The turning shaft of a contactor is a brittle thermoset moulding, and this part goes inside to stiffen it between bearings whose middles are 320 mm apart. With the middle of the magnet's armature as datum, the moulded beam runs from 41.7 mm on one side to 259 mm on the other; it is 28 mm wide and 12 mm high, with its top 3 mm below the shaft's axis, and two M6 bolts clamp the armature through it at 20.5 mm either side of the datum. Bearing pins, with heads reaching 5.5 mm below the axis, enter to 32 mm and 255 mm from the datum, the contacts load the middle with 57 N across the beam's height, and 12,000 are needed a year.

The part has to carry the bending even if the moulding cracks near the middle. Flat S235 bar, 20 x 6 mm, does so alone:

- Stress: 57 x 320/4 / (20 x 6²/6) = 38 MPa.
- Deflection: 57 x 320³ / (48 x 210,000 x 360) = 0.5 mm.

Its 6 mm thickness leaves 3 mm of moulding above and below, and the width leaves almost 4 mm at each side. The top face then lies 6 mm below the axis, which clears the bearing pin's head by 0.5 mm where the two overlap.

The bar is 290 mm long, from 37 mm on one side of the datum to 253 mm on the other. Two 6.8 mm holes let the armature bolts pass through the steel. Standard flat bar needs only sawing and drilling, and stays bare because the moulding covers all but the walls of the bolt holes and three 5 mm spots underneath, where pins carry the bar in the mould.

CAD program (FreeCAD, mm):

```python
"""Shaft core. X runs along the shaft, with the middle of the armature at X = -118; Y and Z count from the shaft's axis, Z upward."""

import FreeCAD as App
import Part
from FreeCAD import Vector

SPINE_X, SPINE_W, SPINE_T, SPINE_Z = (-155, 135), 20, 6, -12  # steel core of the shaft
MAGNET_X = -118
FOOT_X = 20.5
FOOT_HOLE = 6.8
ARMATURE_BOLTS = [(MAGNET_X - FOOT_X, 0), (MAGNET_X + FOOT_X, 0)]

core = Part.makeBox(SPINE_X[1] - SPINE_X[0], SPINE_W, SPINE_T, Vector(SPINE_X[0], -SPINE_W / 2, SPINE_Z))
for x, y in ARMATURE_BOLTS:
    core = core.cut(Part.makeCylinder(FOOT_HOLE / 2, SPINE_T + 2, Vector(x, y, SPINE_Z - 1)))

result = core
Part.show(result)
```
